A ball camera 60 mm across on a rescue robot tilts between two pivots, and this part carries it on a turning hub; ten a year. The hub's top is the datum: 32 mm across, with M3 threads 12.5 mm to either side of the pan axis. The tilt axis lies 49.5 mm above it, with pivot bushes of 3.45 mm and 64 mm between the faces beside the ball. A micro servo, 23 × 12.2 mm with M2 screws 28 mm apart, goes on one side with its shaft pointing inward 15 mm up and its body's middle 5.5 mm higher, and a straight driver must reach its two screws and the one in its shaft. Everything must turn within 50 mm of the pan axis, and if the robot tumbles, half its weight, 17 N, may push sideways on a pivot.

Two arms on a base are a simple U, so this is one strip of sheet with two bends. 5052-H32 bends at a radius of one thickness without cracking. The sheet is 2 mm thick and 21 mm wide at the base.

The servo sits in a window of one arm, with its tabs inside and its body outside, so its shaft points inward as it must. The window leaves only 8.4 mm of metal and is the weak spot: 17 N acts 40.7 mm above its lower edge, so the stress is 17 × 40.7 / (8.4 × 2² / 6), about 124 MPa, below yield. That arm keeps its full width until it is past most of the servo, while the other tapers from 10 mm up.

The tab holes are tapped M2, so no nuts are needed. Three 4 mm holes in the opposite arm let a driver through to the servo's screws before the ball goes in. The pivot holes are reamed to 3.5 mm after bending. The lowest tab hole and the lowest driver hole end only 1.5 and 0.5 mm from a bend, which would pull them out of round, so these two are drilled after bending, and the tab hole is tapped then.

The model, in FreeCAD:

```python
"""Camera yoke. The origin is under the base, on the pan axis; the tilt servo sits in a window of the -x arm, its tabs inside."""

import math
import FreeCAD as App
import Part
from FreeCAD import Vector

SHEET, YOKE_T = 1.5, 2  # thickness of the bracket that the hub turns in, and of this yoke. Bends have an inside radius of one thickness


def polar(radius, angle, origin=(0, 0)):
    return origin[0] + radius * math.cos(math.radians(angle)), origin[1] + radius * math.sin(math.radians(angle))


def length(steps):
    return round(sum(step[1] for step in steps), 3)


M3_CLOSE = 3.2
BRACKET_TOP = 178
BALL_Z = 235
YOKE_GAP = 64
YOKE_W = 21
YOKE_TIP_R = 5
MICRO_BODY = (23, 12.2)
MICRO_OFFSET = 5.5
MICRO_HOLES = 28
PAN_HUB = [(16.98, 4.9), (19.8, 6), (32, 3)]
PAN_HUB_SCREW_R = 12.5
YOKE_Z = BRACKET_TOP - SHEET + length(PAN_HUB[1:])
DRIVER_HOLE = 4
TILT_SERVO_Z = 200.5
PIVOT_HOLE = 3.5


def channel(width, t=SHEET):
    """The section of a sheet bent to a U, up to the end of its bends: its web lies on z = 0. It is drawn square to y."""
    def at(point):
        return Vector(point[0], 0, point[1])

    w = width / 2
    left, right = (-w + 2 * t, 2 * t), (w - 2 * t, 2 * t)
    return Part.Face(Part.Wire([
        Part.Arc(at((-w, 2 * t)), at(polar(2 * t, 225, left)), at((-w + 2 * t, 0))).toShape(),
        Part.LineSegment(at((-w + 2 * t, 0)), at((w - 2 * t, 0))).toShape(),
        Part.Arc(at((w - 2 * t, 0)), at(polar(2 * t, 315, right)), at((w, 2 * t))).toShape(),
        Part.LineSegment(at((w, 2 * t)), at((w - t, 2 * t))).toShape(),
        Part.Arc(at((w - t, 2 * t)), at(polar(t, 315, right)), at((w - 2 * t, t))).toShape(),
        Part.LineSegment(at((w - 2 * t, t)), at((-w + 2 * t, t))).toShape(),
        Part.Arc(at((-w + 2 * t, t)), at(polar(t, 225, left)), at((-w + t, 2 * t))).toShape(),
        Part.LineSegment(at((-w + t, 2 * t)), at((-w, 2 * t))).toShape(),
    ]))


def arm_outline(x, bottom, shoulder, tip):
    """An arm's face at x: straight up to the shoulder, then tapered to the round tip."""
    def at(point):
        return Vector(x, point[0], point[1])

    r = YOKE_W / 2
    low, high = (0, shoulder), (0, tip)
    lean = math.degrees(math.asin((r - YOKE_TIP_R) / (tip - shoulder)))
    a, b = at((-r, bottom)), at((r, bottom))
    c, d = at((r, shoulder)), at(polar(r, lean, low))
    e, f = at(polar(YOKE_TIP_R, lean, high)), at(polar(YOKE_TIP_R, 180 - lean, high))
    g, h = at(polar(r, 180 - lean, low)), at((-r, shoulder))
    return Part.Face(Part.Wire([
        Part.LineSegment(a, b).toShape(),
        Part.LineSegment(b, c).toShape(),
        Part.Arc(c, at(polar(r, lean / 2, low)), d).toShape(),
        Part.LineSegment(d, e).toShape(),
        Part.Arc(e, at((0, tip + YOKE_TIP_R)), f).toShape(),
        Part.LineSegment(f, g).toShape(),
        Part.Arc(g, at(polar(r, 180 - lean / 2, low)), h).toShape(),
        Part.LineSegment(h, a).toShape(),
    ]))


def micro_screws():
    return [(-MICRO_OFFSET + side * MICRO_HOLES / 2, 0) for side in (1, -1)]


def driver_holes():
    """Heights on the yoke's +x arm at which a driver reaches the tilt servo's three screws."""
    return [TILT_SERVO_Z - YOKE_Z - x for x, _ in ((0, 0), *micro_screws())]


pivot, servo = BALL_Z - YOKE_Z, TILT_SERVO_Z - YOKE_Z
base = channel(YOKE_GAP + 2 * YOKE_T, YOKE_T).extrude(Vector(0, YOKE_W, 0))
base.translate(Vector(0, -YOKE_W / 2, 0))

arms, cutters = [], []
for side, shoulder in ((1, 10), (-1, servo + MICRO_OFFSET + MICRO_HOLES / 2 - 4)):
    outline = arm_outline(side * YOKE_GAP / 2, 2 * YOKE_T, shoulder, pivot)
    arms.append(outline.extrude(Vector(side * YOKE_T, 0, 0)))
    holes = [(pivot, PIVOT_HOLE / 2)]
    if side < 0:
        wide, high = MICRO_BODY[1] + 0.4, MICRO_BODY[0] + 0.4
        cutters.append(Part.makeBox(YOKE_GAP, wide, high, Vector(-YOKE_GAP, -wide / 2, servo + MICRO_OFFSET - high / 2)))
        holes += [(servo - x, 1) for x, _ in micro_screws()]
    else:
        holes += [(z, DRIVER_HOLE / 2) for z in driver_holes()]
    for z, r in holes:
        cutters.append(Part.makeCylinder(r, YOKE_GAP, Vector(0, 0, z), Vector(side, 0, 0)))

for x in (-PAN_HUB_SCREW_R, PAN_HUB_SCREW_R):
    cutters.append(Part.makeCylinder(M3_CLOSE / 2, YOKE_T + 2, Vector(x, 0, -1)))

result = base.multiFuse(arms).removeSplitter().cut(cutters)
Part.show(result)
```
